A firefighting robot's upper deck, with its water cannon, lifts off the hull for battery work. Six of these supports hold it at the right height and take its bolts.

- Below: the hull's steel top plate, 4.76 mm thick, with a 13.5 mm hole at each place.
- Above: the deck, a 3 mm steel sheet with 13.5 mm holes. Its underside must lie 35.9 mm above the top plate.
- Bolt from above: M12 × 25 with a 2.5 mm washer. Nobody can reach underneath.
- Load on each from the jet's recoil: about 1 kN of pull and 0.4 kN sideways at the top.
- Wet, outdoors; the deck comes off repeatedly.
- 180 a year.

Nobody can hold a nut below, so the support must be the nut. I turn it from S235 bar, 25 mm across and 35.9 mm long, and weld it to the top plate over its hole. Both ends have a 1 mm chamfer; the lower one gives the weld a seat.

The bore goes right through and is tapped M12 only after the hull is welded, so heat can't pull the thread out of shape. After washer and deck the bolt has 25 − 2.5 − 3 = 19.5 mm left to engage, 1.6 diameters, enough for a thread in mild steel that is used often.

Strength isn't the issue: 0.4 kN at the top bends the foot with 14 N m, about 10 MPa. The 25 mm diameter is there to leave a 6.5 mm wall round the thread and a broad seat under the thin deck.

The part in CadQuery (millimetres):

```python
"""Deck post."""

import cadquery as cq

T2 = 1.9
T3 = 3.04
FENDER_Z = 352
TOP_Z = FENDER_Z - T2
DECK_Z = 389
DECK_UNDER = DECK_Z - T3

height = DECK_UNDER - TOP_Z

result = (
    cq.Workplane("XY")
    .circle(12.5)
    .circle(6)
    .extrude(height)
    .edges(cq.selectors.RadiusNthSelector(-1))
    .chamfer(1)
)
```
